Needed: the first gear on a small brushless motor, 1,500 a year. z starts at the motor's front face, in mm.

- The motor's plain shaft is 1.2 across and ends at z 3.35, with a 0.15 chamfer.
- Torque reaches 21.6 mN m, and speed 35,000 rpm.
- It drives a 47-tooth wheel of module 0.3, shift -0.5, at a centre distance of 8.25. The wheel's teeth are thinned by 0.03 for backlash and lie between z 2.1 and 3.2. The reduction is 5.9.
- A fixed boss below ends at z 0.8, and a fixed roof above starts at z 3.55.
- The space around it is 4.4 across.
- It must stay on the shaft through constant reversing, at up to 60 °C around the servo.

A reduction of 5.9 on 47 teeth leaves eight. So few teeth would be deeply undercut, so they get +0.5 shift, which also matches the wheel's -0.5 and keeps the centres at 8.25 mm.

The roots are 1.95 mm across and the bore is 1.23 mm, which leaves a 0.36 mm wall. A press fit could split that, so the bore has 0.03 mm of room for retaining compound.

The wheel needs only 1.1 mm of tooth, but the pinion is 2.15 mm long to give the bond area. The shaft's chamfer takes 0.15 mm of that, so at 21.6 mN m the bond sees 21.6 / (2π x 0.6² x 2.0) = 4.8 MPa in shear. The pinion ends level with the shaft, 0.2 mm under the roof.

It is turned from 16MnCr5, reamed, hobbed and case-hardened, since its teeth meet most often in the gearbox.

The model, in FreeCAD:

```python
"""Motor pinion. Its underside is z = 0 here, which is z 1.2 from the motor's front face."""

import math
import FreeCAD as App
import Part
from FreeCAD import Vector


class Gear:
    """A 20 degree involute spur gear."""

    def __init__(self, module, teeth, shift, backlash=0, addendum=0.95):
        self.module = module
        self.teeth = teeth
        self.shift = shift
        self.backlash = backlash
        self.addendum = addendum

    @property
    def pitch_r(self):
        return self.module * self.teeth / 2

    @property
    def tip_r(self):
        return self.pitch_r + self.module * (self.addendum + self.shift)

    @property
    def root_r(self):
        return self.pitch_r - self.module * (1.25 - self.shift)


MOTOR_PINION = Gear(0.3, 8, 0.5, addendum=0.9)
FINE_LEAD_IN = 0.15
MOTOR_SHAFT_D = 1.2
BOND_PLAY = 0.03
MOTOR_PINION_L = 2.15


def polar(radius, degrees):
    return Vector(radius * math.cos(math.radians(degrees)), radius * math.sin(math.radians(degrees)), 0)


def half_tooth(gear, radius):
    """Half the angle that a tooth fills at a radius, in degrees."""
    pressure = math.radians(20)
    roll = math.acos(min(gear.pitch_r * math.cos(pressure) / radius, 1))
    thickness = math.pi / 2 + 2 * gear.shift * math.tan(pressure) - gear.backlash / gear.module
    return math.degrees(thickness / gear.teeth + math.tan(pressure) - pressure - math.tan(roll) + roll)


def spline(points):
    curve = Part.BSplineCurve()
    curve.interpolate(points)
    return curve.toShape()


def tooth_gaps(gear):
    """The gaps between a gear's teeth; a tooth points along +x."""
    radii = [gear.root_r + (gear.tip_r + 0.02 - gear.root_r) * k / 5 for k in range(6)]
    pitch = 360 / gear.teeth
    near = [polar(r, half_tooth(gear, r)) for r in radii]
    far = [polar(r, pitch - half_tooth(gear, r)) for r in radii]
    outside = polar(gear.tip_r + 0.5, pitch / 2)
    gap = Part.Face(Part.Wire([
        spline(near),
        Part.LineSegment(near[-1], outside).toShape(),
        Part.LineSegment(outside, far[-1]).toShape(),
        spline(far),
        Part.Arc(far[0], polar(gear.root_r, pitch / 2), near[0]).toShape(),
    ]))
    return [gap.rotated(Vector(0, 0, 0), Vector(0, 0, 1), pitch * k) for k in range(gear.teeth)]


def pinion(gear, length):
    """A pinion's teeth."""
    teeth = Part.makeCylinder(gear.tip_r, length)
    teeth = teeth.makeChamfer(FINE_LEAD_IN, [e for e in teeth.Edges if isinstance(e.Curve, Part.Circle)])
    # the cylinder's seam goes in a gap, so that it splits no tooth
    teeth = teeth.rotated(Vector(0, 0, 0), Vector(0, 0, 1), 180 / gear.teeth)
    return teeth.cut([gap.extrude(Vector(0, 0, length)) for gap in tooth_gaps(gear)])


piece = pinion(MOTOR_PINION, MOTOR_PINION_L)
piece = piece.cut(Part.makeCylinder((MOTOR_SHAFT_D + BOND_PLAY) / 2, MOTOR_PINION_L))

result = piece
Part.show(result)
```
